- Needed: 100,000 a year, one for each glass laboratory bottle.
- Job: give the bottle's lip an edge where the last drop breaks off and runs back inside.
- Glass lip, measured down from the rim: flat rim out to 23.7 mm diameter, then a 0.6 mm rounding. A cone starts at 24.6 mm (sharp corner) and widens to a rounded crest of 25.75 mm, 2.1 mm down. Below the crest the glass is undercut at 22° to the axis, into a groove of 25 mm. The neck thread starts 5 mm down.
- Screw cap: its thread crests pass at 29.6 mm diameter. When shut, its roof is 1.5 mm above the rim and its seat covers the rim out to 22.8 mm.
- Must go on without glue, stay put while pouring, and come off by hand for washing.
- Steam at 121 °C, ethanol, dilute bleach; use from −40 to 140 °C.

A drop breaks best at a fine edge that wets poorly. That points to polypropylene, which also bears steam and can stretch over the crest. The ring is injection moulded in one piece.

The top is a dish that starts at 23.4 mm, clear of the cap's seat, and rises outward to an edge 0.25 mm thick. At 28.6 mm across and 0.8 mm above the rim, it passes inside the cap.

The barb is 24.8 mm across, so it stretches 3.9% over the crest and then sits 0.6 mm tight on the undercut, pulling the dish down. At 140 °C the ring grows about 0.45 mm, so it still grips. The skirt is 0.4 mm thick at the foot and about 0.5 mm just above the barb, thin enough to spread, both on the lip and when stripped off the mould's core.

The foot ends about 1 mm above the glass, which leaves room for a fingernail. Its 24.9 mm opening barely clears the lip's rounding, so pressing on needs care.

CAD program (OpenSCAD, mm):

```openscad
// Pouring ring, upright, with its foot at z = 0; the glass rim is then at z = 3.2.
// rim_z, crest_z and ring_z are heights above the bottle's base.

$fn = 192;

blend_r = 0.3;
rim_z = 87;
// a cone that leads the ring on to its crest
lip_d = 26;
lip_top_d = 24.6;
lip_h = 2.2;
lip_r = 0.6;
crest_r = 2;
crest_z = rim_z - lip_h;
draft = 0.5;
// passes the cap's thread
ring_d = 28.6;
ring_h = 4;
ring_rise = 0.8;
ring_wall = 0.4;
ring_land = 0.25;
// the dish drains onto the rim
dish_d = 23.4;
flare_h = 1;
flare_r = 0.8;
ring_foot_d = 24.9;
barb_d = 24.7;
barb_z = 0.25;
pocket_r = 1.2;
ring_z = rim_z + ring_rise - ring_h;

// What a drafted wall loses over its rise.
function lean(rise, angle) = rise * tan(angle);

function unit(v) = v / norm(v);
function xy(c) = [c[0], c[1]];

// The arc of a radius that rounds corner p between its neighbours.
function arc(before, p, after, radius) =
    let (
        a = unit(before - p),
        b = unit(after - p),
        half = acos(a * b) / 2,
        centre = p + unit(a + b) * radius / sin(half),
        start = p + a * radius / tan(half) - centre,
        from = atan2(start[1], start[0]),
        turn = (180 - 2 * half) * sign(a[1] * b[0] - a[0] * b[1]),
        steps = max(4, ceil($fn * abs(turn) / 360))
    )
    [for (i = [0 : steps])
        centre + radius * [cos(from + turn * i / steps), sin(from + turn * i / steps)]];

// A profile through corners [r, z], rounded where they are [r, z, radius].
module half_section(corners) {
    n = len(corners);
    polygon([
        for (i = [0 : n - 1])
            let (c = corners[i])
            each len(c) == 3
                ? arc(xy(corners[(i + n - 1) % n]), xy(c), xy(corners[(i + 1) % n]), c[2])
                : [c]
    ]);
}

ring_outside = [
    [ring_foot_d / 2 + ring_wall, 0],
    [lip_d / 2 + ring_wall, crest_z - ring_z, crest_r],  // skirt
    [lip_d / 2 + ring_wall + lean(lip_h, draft), ring_h - flare_h, flare_r],
    [ring_d / 2, ring_h - ring_land]
];
// from the pouring edge inward
ring_dish = [
    [ring_d / 2, ring_h],
    [dish_d / 2, rim_z - ring_z + ring_land]
];
ring_inside = [
    [dish_d / 2, rim_z - ring_z],
    [lip_top_d / 2, rim_z - ring_z, lip_r],  // lies on the rim
    [lip_d / 2, crest_z - ring_z, pocket_r],
    [barb_d / 2, barb_z, blend_r],  // barb
    [ring_foot_d / 2, 0]
];

module ring() {
    rotate_extrude()
        half_section(concat(ring_outside, ring_dish, ring_inside));
}

ring();
```
